A mist unit's basin is fed from a tank by a float valve. If the valve sticks open, about 2 L/min of dilute hypochlorite or peroxide runs in, and this part must lead it down through the robot to an outlet underneath, before it spills over the basin's lip.

Heights from the floor of the outlet's socket, all on one vertical line:
- PVC socket for 16 mm pipe, 12 deep
- grommets for 16 mm pipe in a deck at 235 and in the basin's floor at 339 to 342
- highest regulated liquid level, 377
- top of the basin's lip, 412.5

Electronics stand beside it, so it may not leak on the way. 500 a year.

The route is straight, so a sawn length of 16 mm PVC pipe is enough. PVC stands the liquid and can be cemented into the outlet; one unbroken piece leaves no joint above the electronics but the grommet in the basin's floor. A square, sawn edge can cut that grommet and scrape the cement off the socket's wall. So both ends have a 0.6 chamfer outside, which narrows them to 14.8 and leaves the bore as it is, and the burrs are taken off.

The free choice is the height of its mouth. At 397 long it ends 20 above the highest normal level, so ripples don't drain the basin, and 15.5 below the lip. With a 1.2 wall the bore is 13.6, and its rim acts as a weir 43 mm long. At 2 L/min the liquid stands about 6 mm over it, well short of the lip.

The part in CadQuery (millimetres):

```python
"""Overflow pipe."""

import cadquery as cq

CHASSIS_Z = 104
SEAM_Z = 503
DRAIN_D = 16
DRAIN_WALL = 1.2
DRAIN_LEAD = 0.6  # chamfer outside, at both ends; the burrs are taken off too
OVERFLOW_Z = 0
FITTING_TOP = 14
FITTING_SOCKET = 12
DRAIN_Z = CHASSIS_Z + FITTING_TOP - FITTING_SOCKET
OVERFLOW_L = SEAM_Z + OVERFLOW_Z - DRAIN_Z

outer = DRAIN_D
inner = DRAIN_D - 2 * DRAIN_WALL
length = OVERFLOW_L

result = (
    cq.Workplane("XY")
    .circle(outer / 2)
    .extrude(length)
    .edges("%CIRCLE")
    .chamfer(DRAIN_LEAD)  # spares grommets and cement
    .faces(">Z")
    .workplane(origin=(0, 0, 0))
    .hole(inner)
)
```
